- Outer half of a sprung earth contact in a busbar trunking outlet. It grips a tap-off unit's blade together with an inner half.
- Datum: x from the blade's middle, y from the run's centreline, h from the casing's inner back face.
- Blade: copper, 7.5 × 2 mm, centred at x = 0, y = 31.15. It enters from the front; contact at h = 12 to 13.
- Inner half: foot 0.6 mm thick on the casing's back. Its fingers cover x = −12 to −0.5 and 0.5 to 6. Shared 3 mm rivets at x = ±6, y = 39.9.
- Casing side wall: y = 45.
- Neutral's contact, live: x = 10 to 26, y = 20 to 25, h = 5.8 to 12.8. At least 5.5 mm of air to it.
- Front plate: h = 18.3 to 18.9, window edge at y = 32.5. Turned end for end, it has solid sheet here and must not seat.
- A reversed outlet brings a key to x = 17 to 18, y = 29.5 to 32, down to h = 16.7. It must be stopped.
- Fault: 1.5 million A²s, shared by both halves.
- 120,000 a year.

The part has to be spring, conductor and key at once, so I stamp it from 0.6 mm beryllium copper strip, with silvered fingers.

A 1 mm slit makes two fingers that lie opposite the inner half's. Their noses stand about 0.5 mm into the blade's path, for an estimated 17 N each, to be tested. The toes flare at 32° to lead the blade in.

Where one top corner is cut back, 17 × 0.6 = 10.2 mm² remains, but the blade touches at most 6.5 mm of that width. At the noses half the fault current so has only 6.5 × 0.6 = 3.9 mm². In C17410, with half copper's conductivity, it warms that by about 300 K if no heat flows off. The blade and the wider leaf draw some of it away; a short-circuit test must show that the noses keep their grip.

The foot lies on the inner half's and takes both rivets. Beside the leaf, behind a 3 mm gap, a lug 4 mm wide rises at x = 17 to h = 20.1. It passes through the window of a correctly laid front plate but strikes a reversed one, and it meets the reversed outlet's key with 3.4 mm of overlap. The gap keeps the lug from stiffening the spring.

The model, in build123d:

```python
"""Earth tab. The outer leaf. Its lug stands in the outlet's window, so that neither the front plate nor the outlet goes on the wrong way round.
Z = 0 is the casing's front face, at h = 18.9."""

from math import cos, radians, sin
from build123d import *

CASING_W, CASING_D, LIP_H = 92, 27.5, 8
SHEET = 0.6
RIVET_HOLE = 3.1
EARTH_L, EARTH_T, EARTH_R = 24, 0.6, 1.2
EARTH_FOOT, EARTH_HEEL, INNER_HEEL, EARTH_TOUCH = 44.5, 34, 29.3, -6.2
EARTH_TOE, EARTH_TOE_ANGLE, INNER_TOE, INNER_TOE_ANGLE = 3.5, 32, 1.8, 20
EARTH_SLIT, EARTH_SLIT_Z = 1, -14
EARTH_SHOULDER, EARTH_TIP_X = -13, 6  # one top corner is cut back like the inner half's, which needs it for 5.5 of air to the neutral's contact
EARTH_WIPE = 0.6
EARTH_RIVET_XS, EARTH_RIVET_Y = (-6, 6), 39.9
LUG_L, LUG_SLIT, LUG_Y, LUG_TOP = 4, 3, 31.4, 1.2
GUIDE_Y = 31.15
GUIDE_BLADE_T = 2
BACK_Z = LIP_H - CASING_D
RAIL_BACK = BACK_Z + SHEET
LUG_X = (EARTH_L + LUG_L) / 2 + LUG_SLIT
FROM_FOOT = (Align.CENTER, Align.MIN)


def level(z):
    """The plane at that height over the casing's front face."""
    return Plane.XY.offset(z)


def earth_leaf_points(side):
    """The middle line of the earth jaw's outer (1) or inner (-1) leaf, from its foot to its toe. The outer foot lies on the inner."""
    heel, toe, angle = (EARTH_HEEL, EARTH_TOE, EARTH_TOE_ANGLE) if side > 0 else (INNER_HEEL, INNER_TOE, INNER_TOE_ANGLE)
    foot, nose = RAIL_BACK + EARTH_T + side * EARTH_T / 2, GUIDE_Y + side * ((GUIDE_BLADE_T + EARTH_T) / 2 - EARTH_WIPE)
    return [(EARTH_FOOT, foot), (heel, foot), (nose, EARTH_TOUCH), (nose + side * toe * sin(radians(angle)), EARTH_TOUCH + toe * cos(radians(angle)))]


def earth_lug_points():
    """The middle line of the lug beside the outer leaf."""
    start = earth_leaf_points(1)[0]
    return [start, (LUG_Y, start[1]), (LUG_Y, LUG_TOP)]


def earth_leaf(side):
    """A leaf spring, slit into two fingers. The pair grips the tap-off unit's blade before the unit's live contacts touch, and leaves it last; a fault's current draws the two leaves together."""
    with BuildPart(mode=Mode.PRIVATE) as leaf:
        with BuildSketch(Plane.YZ):
            with BuildLine():
                FilletPolyline(*earth_leaf_points(side), radius=EARTH_R + EARTH_T / 2)
            trace(line_width=EARTH_T)
        extrude(amount=EARTH_L, both=True)
        with BuildSketch(Plane.XZ):
            Polygon((-EARTH_L / 2, BACK_Z), (EARTH_L / 2, BACK_Z), (EARTH_L / 2, EARTH_SHOULDER), (EARTH_TIP_X, EARTH_TOUCH - EARTH_R), (EARTH_TIP_X, 0), (-EARTH_L / 2, 0), align=None)
            with Locations((0, EARTH_SLIT_Z / 2)):
                SlotOverall(-EARTH_SLIT_Z, EARTH_SLIT, rotation=90, mode=Mode.SUBTRACT)
        extrude(amount=-CASING_W, mode=Mode.INTERSECT)
        with Locations(*[(x, EARTH_RIVET_Y, RAIL_BACK) for x in EARTH_RIVET_XS]):
            Hole(RIVET_HOLE / 2)
    return leaf.part


leaf = earth_leaf(1)
with BuildPart() as tab:
    add(leaf)
    with BuildSketch(level(RAIL_BACK + EARTH_T)):  # the foot runs on past the slit between leaf and lug
        with Locations(((EARTH_L + LUG_SLIT) / 2, EARTH_HEEL + LUG_SLIT)):
            Rectangle(LUG_SLIT, EARTH_FOOT - EARTH_HEEL - LUG_SLIT, align=FROM_FOOT)
            Circle(LUG_SLIT / 2, mode=Mode.SUBTRACT)
    extrude(amount=EARTH_T)
    with BuildSketch(Plane.YZ.offset(LUG_X)):
        with BuildLine():
            FilletPolyline(*earth_lug_points(), radius=EARTH_R + EARTH_T / 2)
        trace(line_width=EARTH_T)
    extrude(amount=LUG_L / 2, both=True)

result = tab.part
```
